At the end of each spray boom hangs a motor in a round housing, 33 mm across and 78 mm long, that spins a spray disc. Something has to hold this housing between two sheet-metal cheeks on the boom.

Use the housing's axis and its lower end, z = 0. The cheeks' inner faces are 20 mm apart, symmetric about the axis. The cheeks reach in from the boom and end 19.6 mm short of the axis, so the wider housing stands in front of their edges. Both have 3.4 mm holes at 26 mm from the axis, at z = 5 and z = 17, for M3 bolts right across. On the opposite side a liquid valve stands with its near edge 20 mm from the axis.

The unit weighs about 0.3 kg and loads the joint with 30 N in a hard landing. The housing has a smooth outside and must slide out upward for service. Chemicals drip on everything. Two per machine, 300 a year.

A smooth housing that has to slide out calls for a clamp. I use a split ring, bored to the housing's 33 mm, and let the cheeks' own two bolts close it.

The ring is 39 mm outside. Its 3 mm wall is thin enough to give when the bolts pull, and it passes the valve with 0.5 mm to spare. At the boom's side it carries a lug 20 mm wide, which fills the space between the cheeks. A 5 mm slit divides the lug and the ring, so tightening the bolts presses the cheeks on the lug's halves and draws the bore shut.

The height of 22 mm puts the bolts, at 5 and 17 mm, 5 mm from each end, and gives the housing a long grip against tilting. Each 3.4 mm hole has 5 mm from its centre to the lug's end.

It is milled from 6061-T6 in two set-ups, cross-drilled in a jig and anodised black against the spray.

The model, in CadQuery:

```python
"""Atomizer ring. The cheeks' two bolts draw its slit shut on the housing."""

import cadquery as cq

CLEAR = {3: 3.4, 4: 4.5}
LEAD_IN = 0.5
SOCKET_T = 20
HOUSING_D = 33
RING_D, RING_HIGH, RING_SLIT, RING_BOLTS = 39, 22, 5, [(-26, 5), (-26, 17)]
ON_BASE = (True, True, False)

cheeks = (
    cq.Workplane("XY")
    .box(22, SOCKET_T, RING_HIGH, centered=ON_BASE)
    .edges("|Z")
    .fillet(1.5)
    .translate((-20, 0, 0))
)
slit = cq.Workplane("XY").box(30, RING_SLIT, RING_HIGH, centered=ON_BASE).translate((-25, 0, 0))
bolts = (
    cq.Workplane("XZ", origin=(0, SOCKET_T / 2, 0))
    .pushPoints(RING_BOLTS)
    .circle(CLEAR[3] / 2)
    .extrude(SOCKET_T)
)

# Where the cheeks meet the round, the inside corners are left as a cutter leaves them.
corner_x = -((RING_D / 2) ** 2 - (SOCKET_T / 2) ** 2) ** 0.5

ring = (
    cq.Workplane("XY")
    .circle(RING_D / 2)
    .extrude(RING_HIGH)
    .union(cheeks)
    .edges("|Z")
    .edges(cq.selectors.BoxSelector((corner_x - 0.5, -SOCKET_T, 0), (corner_x + 0.5, SOCKET_T, RING_HIGH)))
    .fillet(3)
    .faces(">Z")
    .workplane(origin=(0, 0, RING_HIGH))
    .hole(HOUSING_D)
    .faces(">Z")
    .edges(cq.selectors.RadiusNthSelector(-2))
    .chamfer(LEAD_IN)
    .cut(slit)
    .cut(bolts)
)

result = ring
```
